- Joins a wafer robot's hollow column to the reducer that turns it.
- Datum: the reducer's output face, pointing up, and its axis.
- Output: 76 in diameter, twelve M4 threads 6 deep on a 57 circle. In its middle a fast shaft, 35 in diameter, stands 1 proud. Around it the reducer's fixed case, 90 in diameter, ends 1 below the datum.
- Column: 134 outside, 114 bore, lower end 11 above the datum. Six M4 threads on a 124 circle, one of them at 0 degrees. It is joined to the foot on the bench; the output's screws are then driven from above, through the column.
- Cable tube: 26 in diameter, hung by a 44 flange 14 above the datum, three M3 on a 36 circle.
- Stop pin: 6 × 20, at radius 61 and 148 degrees, reaching 9 below the datum. The fixed stop it meets has its top 2 below the datum, from radius 58 outward.
- Peak torque 98 N m, so 98 / 0.061 = 1,600 N on the pin at a stall.
- The column runs in an opening with only 1.5 to spare.
- 300 a year.

The column has little room in its opening, so it must stand true on the reducer. A turned disc of 6061-T6 does this: both pilots are cut true to its rim. Below, a recess 0.7 deep fits the 76 output. It can't be much deeper, as the foot turns only 0.3 above the reducer's fixed case. Above, a spigot of 113.9, 3 high, fits the column's bore.

The rim is 11.7 thick. The column's screws enter from below, with their heads sunk 4.7. Left proud, they would hit the fixed stop, which passes 1.3 under the foot. Another 7 of metal remains under the heads. The output's twelve screws are let in 3.5 from above, where a long key reaches them.

The stop pin is pressed through the full 11.7, since the 1,600 N acts below the foot and tries to tilt it.

A recess of 38 clears the fast shaft by 1 at its end. The 26 bore above locates the cable tube, and three M3 threads hold its flange.

The model, in OpenSCAD:

```openscad
// Column foot. Carries the column on the turn reducer's output.
// Level 0 is 21 below the output's face, the brief's datum.

$fn = 96;
ROUND = 240;  // facets of the large diameters
eps = 0.01;

CENTRE = [[0, 0]];

function polar(radius, angle) = [radius * cos(angle), radius * sin(angle)];
function circle_of(diameter, count) = [for (k = [0 : count - 1]) polar(diameter / 2, 360 * k / count)];

TURN_POSE = 2;
TURN_ZERO = 30;
M3 = 3;
M3_PITCH = 0.5;
M4_CLEAR = 4.5;
M4_COUNTERBORE = 7.6;
WIDE_SLIP = 0.1;
GRIP = 0.02;
LEAD_IN = 0.5;  // chamfer on bores and spigots

WAVE_25_COUNT = 12;
WAVE_25_FACE = 21;
WAVE_25_SHAFT = 35;
WAVE_25_OUTPUT = 76;
WAVE_25_OUTPUT_BOLTS = 57;
WAVE_PILOT = 0.7;  // depth of the recess that centres a part on a reducer's output

COLUMN_D = 134;
COLUMN_BORE = 114;
COLUMN_BOLTS = 124;
FOOT_TOP = 32;
FOOT_SPIGOT = 3;  // over FOOT_TOP
FOOT_SINK = 3.5;  // for the heads of the reducer's screws
FOOT_GRIP = 7;    // under the heads of the column's screws
COLUMN_SCREWS = circle_of(COLUMN_BOLTS, 6);

STOP_PIN_D = 6;
STOP_PIN_AT = polar(61, 180 - TURN_ZERO - TURN_POSE);
CABLE_TUBE_D = 26;
CABLE_TUBE_SCREWS = circle_of(36, 3);

under = WAVE_25_FACE - WAVE_PILOT;
top = FOOT_TOP + FOOT_SPIGOT;

// Cylinders between two levels.
module bore(d, z0, z1, at = CENTRE) {
    translate([0, 0, min(z0, z1)])
        linear_extrude(height = abs(z1 - z0))
            for (p = at) translate(p) circle(d = d);
}

// Blind tapped holes from level z; the drill goes two pitches further. A negative depth goes down.
module tap(size, pitch, z, depth, at = CENTRE) {
    way = sign(depth);
    bore(size, z - way * eps, z + depth, at);
    bore(size - pitch, z - way * eps, z + depth + way * 2 * pitch, at);
}

// M4 screw holes, with the heads sunk from the mouth to the seat.
module counterbore(mouth, seat, end, at) {
    way = sign(end - mouth);
    bore(M4_CLEAR, mouth - way * eps, end + way * eps, at);
    bore(M4_COUNTERBORE, mouth - way * eps, seat, at);
}

// Chamfers the mouth of a bore that runs down from it.
module lead_in(d, mouth) {
    translate([0, 0, mouth - LEAD_IN])
        cylinder(h = LEAD_IN + eps, r1 = d / 2, r2 = d / 2 + LEAD_IN + eps);
}

// Flange and chamfered spigot.
module body() {
    spigot = (COLUMN_BORE - WIDE_SLIP) / 2;
    rotate_extrude($fn = ROUND)
        polygon([
            [0, under],
            [COLUMN_D / 2, under],
            [COLUMN_D / 2, FOOT_TOP],
            [spigot, FOOT_TOP],
            [spigot, top - LEAD_IN],
            [spigot - LEAD_IN, top],
            [0, top]
        ]);
}

module foot() {
    difference() {
        body();
        bore(WAVE_25_OUTPUT, under - eps, WAVE_25_FACE, $fn = ROUND);
        bore(WAVE_25_SHAFT + 3, under - eps, WAVE_25_FACE + 2);
        bore(CABLE_TUBE_D, under - eps, top + eps);
        lead_in(CABLE_TUBE_D, top);
        counterbore(top, top - FOOT_SINK, under, circle_of(WAVE_25_OUTPUT_BOLTS, WAVE_25_COUNT));
        counterbore(under, FOOT_TOP - FOOT_GRIP, FOOT_TOP, COLUMN_SCREWS);
        tap(M3, M3_PITCH, top, -7, CABLE_TUBE_SCREWS);
        bore(STOP_PIN_D - GRIP, under - eps, FOOT_TOP + eps, [STOP_PIN_AT]);
    }
}

foot();
```
